This is the central body of a micro servo, 22.9 × 12 mm outside with 0.8 mm corners to match the cover above and cup below. Heights are from the lower seam, x from the case's centre. The upper seam is at 11.3 and the gear deck at 11.8. The cover offers a 21.5 × 10.6 mm mouth with 4 mm corners; the cup's is the same up to x = 5.

From below it takes a 12 mm motor at x = 5, front face at 10.7, with a 4 mm pilot. At x = -5.7 it takes a potentiometer 9 mm wide, top at 9.3, and an 8.9 mm wide board, top at 3.5. From above come a 5 × 2 bearing at x = -5.7, flush with the deck and loaded with 50 N, and a 2.015 mm pin foot, 1 mm long, at x = 0. Four M1.2 screws pass at ±10.45, ±5. A grommet with a 5 × 2.7 neck and 5.8 × 4.5 flange sits at x = -11.45, height -0.7. Yearly need: 10,000.

The motor is as wide as the body, so walls beside it almost vanish. I mill the piece from 6061-T6 and anodise it; a casting could not hold the 0.43 mm end wall.

The motor's bore is 12.05 mm, leaving room for glue. It would break through both faces with feathered edges, so a 3.2 mm window replaces them. A 0.6 mm strip remains above each window.

The deck stands 0.5 mm above the upper seam and locates the cover with 0.03 mm play a side. Over the motor it is 1.1 mm thick, enough for the pin's foot. The bearing seat is 5.02 mm across and leaves a 0.5 mm floor with a 3 mm hole for the shaft.

The potentiometer's pocket is round at its outer end. The board's pocket below it is squarer, which leaves ledges for the board's corners. Two 1 mm lips on the long sides locate the cup and leave the ends free for motor and grommet.

CAD program (FreeCAD, mm):

```python
"""Middle case."""

import math

import FreeCAD as App
import Part
from FreeCAD import Vector

LENGTH, WIDTH, CORNER_R = 22.9, 12, 0.8
CUP_H = 8.1
MIDDLE_H = 11.3
WALL, ROOM_R = 0.7, 4  # the room in cover and cup
ROOM_L, ROOM_W = LENGTH - 2 * WALL, WIDTH - 2 * WALL
SPIGOT_H, SPIGOT_PLAY = 0.5, 0.03
LEAD_IN, FINE_LEAD_IN = 0.3, 0.15  # the fine one where wall or seat is too short for more
WINDOW_W = 3.2
SCREW_INSET = 1
SCREW_CLEAR_D = 1.3
SCREW_X, SCREW_Y = LENGTH / 2 - SCREW_INSET, WIDTH / 2 - SCREW_INSET
SCREWS = [(sx * SCREW_X, sy * SCREW_Y) for sx, sy in ((-1, -1), (1, -1), (1, 1), (-1, 1))]
MESH_1 = (0.2, 10, 40, 0.5, 0.05)
MESH_4 = (0.3, 9, 29, 2.3, 0.01)
BOND_PLAY = 0.02
OUTPUT_X = -5.7
PIN_X = OUTPUT_X + MESH_4[0] * (MESH_4[1] + MESH_4[2]) / 2
MOTOR_X = PIN_X + MESH_1[0] * (MESH_1[1] + MESH_1[2]) / 2
TOOTH_CHAMFER = 0.1
PIN_SEAT_D = 2
LOWER_BEARING = (1.5, 5, 2)  # 691X
DECK_T = 0.6
MOTOR_BORE_D = 12.05  # room for the motor's glue
POCKET_W, BOARD_POCKET_H, BOARD_POCKET_R = 9.1, 3.5, 2
SENSOR_POCKET_H, SENSOR_POCKET_END, SENSOR_POCKET_R, SHAFT_PASS_D = 9.3, 4.3, 1.7, 3
LIP_FROM, LIP_TO, LIP_H = -8, 0.5, 1  # lips that enter the cup
MOTOR_PILOT_D = 4.02
GROMMET_Z = 7.4
GROMMET_TIP = (5, 2.7)
GROMMET_FLANGE_H = 4.5
GROMMET_SQUEEZE = 0.15
FLANGE_SEAT_W, FLANGE_SEAT_L, FLANGE_SEAT_R = 7.2, 2.4, 1
LOW_SEAM = CUP_H
LOWER_SEAT_D = LOWER_BEARING[1] + BOND_PLAY
SENSOR_WAY_W = POCKET_W - 2 * SENSOR_POCKET_R
NOTCH_W, NOTCH_H = GROMMET_TIP[0], GROMMET_TIP[1] - 2 * GROMMET_SQUEEZE
FLANGE_SEAT_H = GROMMET_FLANGE_H + 0.2


def rounded_box(length, width, height, corner_r, x, z):
    """A box with rounded upright edges, centred on (x, 0), with its underside at height z."""
    box = Part.makeBox(length, width, height, Vector(x - length / 2, -width / 2, z))
    return box.makeFillet(corner_r, [e for e in box.Edges if e.BoundBox.ZLength > height / 2])


def chamfer_at(shape, z, size):
    """Chamfer all edges that lie at height z."""
    return shape.makeChamfer(size, [e for e in shape.Edges if abs(e.CenterOfMass.z - z) < 1e-4])


def sensor_outline(width, end, corner_r):
    """The potentiometer's outline, and its pocket's: round about the output axis, and square toward the motor."""
    r = width / 2
    x, y = end - corner_r, r - corner_r  # centre of the corner
    d = corner_r * math.sqrt(0.5)
    edges = [
        Part.Arc(Vector(0, r, 0), Vector(-r, 0, 0), Vector(0, -r, 0)),
        Part.LineSegment(Vector(0, -r, 0), Vector(x, -r, 0)),
        Part.Arc(Vector(x, -r, 0), Vector(x + d, -y - d, 0), Vector(end, -y, 0)),
        Part.LineSegment(Vector(end, -y, 0), Vector(end, y, 0)),
        Part.Arc(Vector(end, y, 0), Vector(x + d, y + d, 0), Vector(x, r, 0)),
        Part.LineSegment(Vector(x, r, 0), Vector(0, r, 0)),
    ]
    return Part.Face(Part.Wire([e.toShape() for e in edges]))


def grommet_notch(z):
    """The notch for the grommet's neck and the seat for its flange, round a lead at height z."""
    neck_l = 2 * WALL + 1
    neck = Part.makeBox(neck_l, NOTCH_W, NOTCH_H, Vector(-LENGTH / 2 - neck_l / 2, -NOTCH_W / 2, z - NOTCH_H / 2))
    seat = rounded_box(FLANGE_SEAT_L, FLANGE_SEAT_W, FLANGE_SEAT_H, FLANGE_SEAT_R,
                       -ROOM_L / 2 + FLANGE_SEAT_L / 2, z - FLANGE_SEAT_H / 2)
    return neck.fuse(seat)


deck = MIDDLE_H + SPIGOT_H
spigot_l, spigot_w, spigot_r = ROOM_L - 2 * SPIGOT_PLAY, ROOM_W - 2 * SPIGOT_PLAY, ROOM_R - SPIGOT_PLAY

# two lips enter the cup
lips = rounded_box(spigot_l, spigot_w, LIP_H, spigot_r, 0, -LIP_H)
lips = chamfer_at(lips, -LIP_H, LEAD_IN)
lips = lips.common(Part.makeBox(LIP_TO - LIP_FROM, WIDTH, LIP_H, Vector(LIP_FROM, -WIDTH / 2, -LIP_H)))

case = rounded_box(LENGTH, WIDTH, MIDDLE_H, CORNER_R, 0, 0)
# the deck is the cover's spigot
spigot = rounded_box(spigot_l, spigot_w, SPIGOT_H, spigot_r, 0, MIDDLE_H)
spigot = chamfer_at(spigot, deck, FINE_LEAD_IN)
case = case.fuse(spigot).fuse(lips).removeSplitter()

# the motor's bore opens into a window in each face
bore_h = MIDDLE_H + LIP_H
bore_z = MIDDLE_H - DECK_T - bore_h
bore = Part.makeCylinder(MOTOR_BORE_D / 2, bore_h, Vector(MOTOR_X, 0, bore_z))
window = Part.makeBox(WINDOW_W, WIDTH + 2, bore_h, Vector(MOTOR_X - WINDOW_W / 2, -WIDTH / 2 - 1, bore_z))
case = case.cut(bore.fuse(window))

# pocket for the potentiometer, open to the motor's bore
pocket = sensor_outline(POCKET_W, SENSOR_POCKET_END, SENSOR_POCKET_R).extrude(Vector(0, 0, SENSOR_POCKET_H))
pocket.translate(Vector(OUTPUT_X, 0, 0))
way = Part.makeBox(MOTOR_X - OUTPUT_X, SENSOR_WAY_W, SENSOR_POCKET_H, Vector(OUTPUT_X, -SENSOR_WAY_W / 2, 0))
case = case.cut(pocket.fuse(way))

# the board's pocket is squarer, which leaves a ledge for each of its corners
board_l = MOTOR_X - OUTPUT_X + POCKET_W / 2 + BOARD_POCKET_R
case = case.cut(rounded_box(board_l, POCKET_W, BOARD_POCKET_H + LIP_H, BOARD_POCKET_R,
                            OUTPUT_X - POCKET_W / 2 + board_l / 2, -LIP_H))
case = case.cut(grommet_notch(GROMMET_Z - LOW_SEAM))

# seats of bearing and gear pin, and the motor's pilot
through = deck + LIP_H
case = case.cut(Part.makeCylinder(SHAFT_PASS_D / 2, through, Vector(OUTPUT_X, 0, -LIP_H)))
case = case.cut(Part.makeCylinder(LOWER_SEAT_D / 2, LOWER_BEARING[2], Vector(OUTPUT_X, 0, deck - LOWER_BEARING[2])))
case = case.cut(Part.makeCone(LOWER_SEAT_D / 2, LOWER_SEAT_D / 2 + LEAD_IN, LEAD_IN,
                              Vector(OUTPUT_X, 0, deck - LEAD_IN)))
case = case.cut(Part.makeCylinder(PIN_SEAT_D / 2, through, Vector(PIN_X, 0, -LIP_H)))
case = case.cut(Part.makeCone(PIN_SEAT_D / 2, PIN_SEAT_D / 2 + TOOTH_CHAMFER, TOOTH_CHAMFER,
                              Vector(PIN_X, 0, deck - TOOTH_CHAMFER)))
case = case.cut(Part.makeCylinder(MOTOR_PILOT_D / 2, through, Vector(MOTOR_X, 0, -LIP_H)))
case = case.cut(Part.makeCone(MOTOR_PILOT_D / 2 + FINE_LEAD_IN, MOTOR_PILOT_D / 2, FINE_LEAD_IN,
                              Vector(MOTOR_X, 0, MIDDLE_H - DECK_T)))
for x, y in SCREWS:
    case = case.cut(Part.makeCylinder(SCREW_CLEAR_D / 2, through, Vector(x, y, -LIP_H)))

result = case.removeSplitter()
Part.show(result)
```
